When the gathering arm of an unmanned boat meets a quay wall, its tip should roll along and not scrape. Four wheels stacked on one upright axle do this.

- Axle: 14 mm stainless, turning with the wheels, with a 4 mm cross hole for each. The wheels stand 116 mm apart.
- The lowest wheel rests on a bush flange 22 across; its cross hole is 6 mm above that flange.
- Two plates carry the axle, one below the stack and one just under the top wheel. They reach 22 mm beyond the axle toward the wall. The wheel has to touch first, with room to spare.
- The nearest fixed part, a post, comes within 53 mm of the axle's centre.

One wheel alone may take the whole blow, about 250 N, against rough stone. It runs at up to 0.8 m/s along the wall, in and out of salt water. The arm's tip should stay light. Eight a boat, 480 a year.

Diameter comes first: 96 mm leaves nearly 5 mm to the post and puts the rim 26 mm beyond the plates. At 0.8 m/s it turns at about 160 rpm.

Acetal takes up little water and cannot corrode. At 480 a year the wheel is turned from rod and drilled in a jig, which needs no mould.

The tread is 20 mm wide with 3 mm edge radii, so that it does not catch in joints of the wall. A hub 26 across and 12 long stands below it. The pin's hole crosses the hub at half its length, 6 mm up, where the axle's hole is, and leaves the tread whole.

Weight comes off where the load is small: six 20 mm holes on a 56 mm circle, and a recess 4 deep in the top face inside the rim.

The model, in OpenSCAD:

```openscad
// Roller.

$fn = 192;

ROD_D = 14;
PIN_D = 4;
ROLLER_D = 96;
ROLLER_T = 20;
ROLLER_HUB = [26, 12];
ROLLER_DISH = 4;
ROLLER_HOLES = 6;
ROLLER_PCD = 56;
ROLLER_HOLE_D = 20;
RIM_W = 7;
RIM_FILLET = 3;
eps = 0.1;

r = ROLLER_D / 2;
hub_d = ROLLER_HUB[0];
hub = ROLLER_HUB[1];
top = hub + ROLLER_T;

// Half section, (r, z)
module profile() {
    difference() {
        union() {
            translate([ROD_D / 2, 0])
                square([(hub_d - ROD_D) / 2, hub + eps]);
            hull() {
                translate([ROD_D / 2, hub])
                    square([r - RIM_FILLET - ROD_D / 2, ROLLER_T]);
                for (z = [hub + RIM_FILLET, top - RIM_FILLET])
                    translate([r - RIM_FILLET, z])
                        circle(RIM_FILLET);
            }
        }
        translate([0, top - ROLLER_DISH])
            square([r - RIM_W, ROLLER_DISH + eps]);
    }
}

difference() {
    rotate_extrude()
        profile();

    // Lightening holes
    for (i = [0 : ROLLER_HOLES - 1])
        rotate([0, 0, i * 360 / ROLLER_HOLES])
            translate([ROLLER_PCD / 2, 0, hub - eps])
                cylinder(d = ROLLER_HOLE_D, h = ROLLER_T + 2 * eps);

    // Pin hole across the hub
    translate([0, -hub_d / 2 - eps, hub / 2])
        rotate([-90, 0, 0])
            cylinder(d = PIN_D, h = hub_d + 2 * eps);
}
```
